A post is needed behind the gap between a cabinet's door and its neighbouring fronts. It stops the door, carries one hinge of a small tip-out front, and props the rail under a stone deck, where a leaning person puts 1,000 N on it.

Datum: middle of the 3 mm gap; y back from the cabinet's front, z up from its underside.
- Floor board at z = 18; rail above at z = 618, y = 0 to 70.
- On the gap's middle, two 8 mm dowels stand 29 mm out of the floor at y = 40 and 75, and a 4 x 45 screw at y = 45 reaches 27 mm below the rail.
- Closed fronts end at y = 18; 8 mm bumpers, 2 mm thick, sit behind them, 5 mm to either side of the gap's middle.
- Hinge plate: back face 9 mm to one side, covering y = 42 to 94. Its screws are at z = 481 and 523, at y = 58 on a left post and y = 72 on a right one.
- A shelf that runs behind the post starts at y = 100, and a basin at y = 120.

Two per cabinet, 1,000 a year, in a humid room.

The bumpers and the hinge set the section. Ash 18 mm thick gives each 8 mm bumper its own half of the front face, and 75 mm of depth, from y = 20 to 95, backs the whole hinge plate and stays 5 mm short of the shelf and 25 mm short of the basin.

As a column 600 mm long with pinned ends it buckles at about 12 kN (E = 12 GPa), against 1 kN. Under the rail, 18 x 50 mm bears the load at 1.1 MPa. Solid wood suits a narrow part whose long grain carries the load, and 75 mm is too little width for its movement to matter.

The post is sawn to length and bored in a jig. Both hinge patterns are drilled through, so one part fits left and right. Two dowels hold the foot, and a pilot 28 mm deep in the top takes a screw through the rail.

The model, in CadQuery:

```python
"""Post. It stands behind the gap between door and drawers, stops the door and carries a tip-out's hinge."""

import cadquery as cq

T = 18  # case plywood, rails and frames
DOWEL_D, DOWEL_L, DOWEL_IN = 8, 40, 11  # DOWEL_IN: its length in the face of a board
SMALL, LARGE = 3.5, 4  # wood screws
PILOT = {SMALL: 2.5, LARGE: 2.8}
GAP = 3
FRONT_H = 196
ROW = FRONT_H + GAP
DOOR_H = 3 * ROW - GAP
CASE_H = DOOR_H + 2 * GAP + 2 * T
FRONT_Z = T + GAP
RAIL_SCREW = 45
POST_DOWELS = (40, 75)
PARTITION_Y = T + 2
POST_D = 75
TIP_SCREW_Y = {1: 58, -1: 72}
TIP_SCREW_Z = (62, 104)

tip_pilots = (
    cq.Workplane("YZ")
    .pushPoints([(y, FRONT_Z + 2 * ROW + z) for y in TIP_SCREW_Y.values() for z in TIP_SCREW_Z])
    .circle(PILOT[SMALL] / 2)
    .extrude(T, both=True)
)
dowel_holes = (
    cq.Workplane("XY", origin=(0, 0, T))
    .pushPoints([(0, y) for y in POST_DOWELS])
    .circle(DOWEL_D / 2)
    .extrude(DOWEL_L - DOWEL_IN + 1)
)
rail_pilot = (
    cq.Workplane("XY", origin=(0, 0, CASE_H - T))
    .center(0, RAIL_SCREW)
    .circle(PILOT[LARGE] / 2)
    .extrude(-28)
)

post = (
    cq.Workplane("XY", origin=(0, PARTITION_Y, T))
    .box(T, POST_D, CASE_H - 2 * T, centered=(True, False, False))
    .cut(tip_pilots)
    .cut(dowel_holes)
    .cut(rail_pilot)
)

result = post
```
